- Stops a 13 kg battery from sliding forward in a robot's base.
- Datum: the battery's front face and the robot's centreline. Heights are from the base plate.
- The battery is 190 mm wide and 140 mm high, and its underside is 3 mm up.
- The base plate has M5 threads 15 mm ahead of the battery, 51 mm each side.
- Two electronic units hang further forward. Their nearest edge is 18 mm ahead of the battery, and their underside 19 mm up.
- The units' lower screws sit 12 mm up, at 16.5 and 86.5 mm each side. A long screwdriver must reach them level from the battery's side, with the battery out.
- Worst load: a 2 g stop, 260 N.
- Dry, indoors.
- 200 a year.

A plain angle across the battery would do the stopping, but it would hide four screws. So the screwdriver sets the shape. The angle is 152 mm wide and ends 10.5 mm short of the outer screws' lines. A notch 52 mm wide in the middle clears the inner ones by 9.5 mm. Two upright ears remain, each 50 mm wide and 30 mm high, joined by the foot.

With 130 N at the top of each ear, the bend sees 130 × 28/33 = 110 MPa, and that is the hardest case, since the battery really bears over the whole ear. DC01 steel, 2 mm thick, takes it.

The foot runs 26 mm forward under the units and has two 5.5 mm holes. The part is laser cut, bent once and zinc plated.

The model, in CadQuery:

```python
"""Battery stop. Before the battery; its notch lets a driver reach the lower screws of the units behind it."""

import cadquery as cq

CLEAR = {3: 3.4, 4: 4.5, 5: 5.5, 6: 6.6, 8: 9}  # clearance holes, ISO 273 medium
BATTERY_X = -48
BATTERY_SIZE = (260, 190, 140)
BATTERY_FRONT = BATTERY_X + BATTERY_SIZE[0] / 2
COVER_T = 2
STOP_H = 30
STOP_FOOT = 26
STOP_W = 152
STOP_NOTCH = 52
STOP_BOLT = (97, 51)


def mirrored(x, y):
    """A point on the left, and its like on the right."""
    return [(x, y), (x, -y)]


STOP_HOLES = mirrored(*STOP_BOLT)

stop = (
    cq.Workplane("XZ")
    .moveTo(0, STOP_H)
    .lineTo(0, 2 * COVER_T)
    .tangentArcPoint((2 * COVER_T, 0), relative=False)
    .lineTo(STOP_FOOT, 0)
    .lineTo(STOP_FOOT, COVER_T)
    .lineTo(2 * COVER_T, COVER_T)
    .tangentArcPoint((COVER_T, 2 * COVER_T), relative=False)
    .lineTo(COVER_T, STOP_H)
    .close()
    .extrude(STOP_W / 2, both=True)
)
stop = stop.cut(cq.Workplane("XY").box(8 * COVER_T, STOP_NOTCH, STOP_H, centered=(True, True, False)))
stop = stop.cut(
    cq.Workplane("XY")
    .pushPoints([(x - BATTERY_FRONT, y) for x, y in STOP_HOLES])
    .circle(CLEAR[5] / 2)
    .extrude(COVER_T)
)

result = stop
```
